Splashed now and then with deionised water, this plate surrounds the mouth of a spin dryer's 316L bowl and carries its plastic door; 40 are needed a year. Positions are x/y in mm from the bowl's centre: a mouth ring with a 327 mm neck; two hinge blocks with M5 screws at −146/±131.75 and −146/±160.25, 4 mm dowels at x −128 on the same heights, and M5 seal air at −165/141; a guard lock behind that holds 1,000 N on a 16 mm pin at 161/−75, with M5 screws at 166.7/−55.6 and 142.2/−108.2; an M12 × 1 sensor at 161/75 and M5 buffer at 146/96; 22 mm buttons at 166/164, 166/−142 and 166/−183; M6 screws to a bar at ±55/−215 and ±165/−215. M5 wiring fixings lie at 165/205, 38/203, 62/203, 105/205, −115/209, −15/209, 209/±70 and 209/160, and the fascia leaves 450 × 460 mm.

Hinges, lock, sensor and buffer must all line up with one door, so they share one flat plate. It is laser-cut from 316L, which welds to the bowl's ring, and its small holes are then made in a jig.

At 440 × 450 mm it reaches the outermost fixings and keeps 5 mm of air all round in the fascia's recess. The 6 mm thickness gives an M5 thread 6 / 0.8 = 7.5 turns, so no M5 screw needs a nut behind. It also takes the M6 countersinks, which are 3.4 mm deep.

The dowel holes are 3.98 mm, a press fit that fixes the hinge blocks' place. The lock sits behind the plate, so a pull on the door presses it against the steel and spares its two screws.

The lock pin's hole is 21 mm and lies 1.5 mm outward of the pin. That leaves 4 mm on the outer side, where the pin swings in and the warm plastic door grows to, and 1 mm on the inner.

The model, in OpenSCAD:

```openscad
// Face plate.

$fn = 96;

BARREL_HOLE = 22.3;
DOOR = 172.5;  // half the door's width
DOOR_T = 15;
HINGE_SCREW_AT = 146;
HINGE_SCREW_PITCH = 28.5;
HINGE_DOWEL = 4;  // two set each block on the face plate
HINGE_DOWEL_X = -128;
AIR_PORT_Y = 141;
SENSOR_AT = [161, 75];
SENSOR_THREAD = 12;
BUFFER_AT = [146, 96];
LOCK_AT = [161, -75];  // the guard lock lies behind the face plate, and its pin behind the door
LOCK_HOLE = 21;
LOCK_HOLE_OFF = 1.5;  // outward, where the pin swings in and the warm door grows to
LOCK_SCREWS = [[-3, -20], [-3, 38]];
BUTTON_X = 166;
ESTOP_Y = 164;
STOP_Y = -142;
START_Y = -183;
FACE_T = 6;
FACE_W = 440;
FACE_H = 450;
FACE_R = 10;
RING_NECK = 327;  // the face plate sits on its shoulder
SOCKET_PLAY = 0.2;  // of a ring or pipe that is welded into a plate
FRONT_BAR = 20;
FACE_SCREW_PITCH = 110;
DOWEL_PRESS = 0.02;
BRIDGE_X = 50;  // its middle, from the bowl's axis
BRIDGE_SCREW_PITCH = 24;
BRIDGE_SCREW_Y = 203;
FACE_EARTH_AT = [165, 205];
TIES = [  // tie mounts
    [209, -70],  // by the lock
    [209, 70],   // by the door sensor
    [209, 160],  // by the mushroom
    [105, 205],  // over the bowl
];
CLIPS = [  // P-clips for a single cable or tube
    [-115, 209],  // seal tube left
    [-15, 209],   // seal tube right
];
PIN_X = DOOR_T / 2 - DOOR;
TAP = 5;
FRONT_BAR_SCREW = 6;
FRONT_BAR_CLEAR = 6.6;
SIDES = [-1, 1];
eps = 0.01;

function grid(dx, dy, nx = 2, ny = 2, centre = [0, 0]) = [
    for (i = [0 : nx - 1], j = [0 : ny - 1])
        centre + [dx * (i - (nx - 1) / 2), dy * (j - (ny - 1) / 2)]
];

HINGE_HOLES = [for (side = SIDES) each grid(0, HINGE_SCREW_PITCH, 1, 2, [-HINGE_SCREW_AT, side * HINGE_SCREW_AT])];
FACE_DOWELS = [for (side = SIDES) each grid(0, HINGE_SCREW_PITCH, 1, 2, [HINGE_DOWEL_X, side * HINGE_SCREW_AT])];
BRIDGE_FRONT_HOLES = grid(BRIDGE_SCREW_PITCH, 0, 2, 1, [BRIDGE_X, BRIDGE_SCREW_Y]);
FACE_TAPS = concat(HINGE_HOLES, [[PIN_X, AIR_PORT_Y], BUFFER_AT, FACE_EARTH_AT], BRIDGE_FRONT_HOLES, TIES, CLIPS);
BUTTON_HOLES = [for (y = [ESTOP_Y, STOP_Y, START_Y]) [BUTTON_X, y]];
FRONT_BAR_Y = (FRONT_BAR - FACE_H) / 2;
FRONT_BAR_HOLES = grid(FACE_SCREW_PITCH, 0, 4, 1, [0, FRONT_BAR_Y]);

// A rectangle with corner radius r, from z0 to z1.
module slab(w, h, z0, z1, r) {
    translate([0, 0, z0])
        linear_extrude(z1 - z0)
            offset(r)
                square([w - 2 * r, h - 2 * r], center = true);
}

// Holes through the plate.
module drill(places, d) {
    for (p = places)
        translate([p.x, p.y, -FACE_T - eps])
            cylinder(d = d, h = FACE_T + 2 * eps);
}

module countersink(places, m, clear) {
    drill(places, clear);
    for (p = places)
        translate([p.x, p.y, -0.62 * m])
            cylinder(r1 = m / 2, r2 = 1.12 * m + eps, h = 0.62 * m + eps);
}

// The lock's frame: x points outward from the bowl's axis, seen from behind.
module lock_seat() {
    translate(LOCK_AT)
        rotate(atan2(LOCK_AT.y, LOCK_AT.x))
            mirror([0, 1, 0])
                children();
}

difference() {
    slab(FACE_W, FACE_H, -FACE_T, 0, FACE_R);
    drill([[0, 0]], RING_NECK + SOCKET_PLAY, $fn = 360);
    lock_seat() {
        drill([[LOCK_HOLE_OFF, 0]], LOCK_HOLE);
        drill(LOCK_SCREWS, TAP);
    }
    drill(FACE_DOWELS, HINGE_DOWEL - DOWEL_PRESS);
    drill(BUTTON_HOLES, BARREL_HOLE);
    drill(FACE_TAPS, TAP);
    drill([SENSOR_AT], SENSOR_THREAD);
    countersink(FRONT_BAR_HOLES, FRONT_BAR_SCREW, FRONT_BAR_CLEAR);
}
```
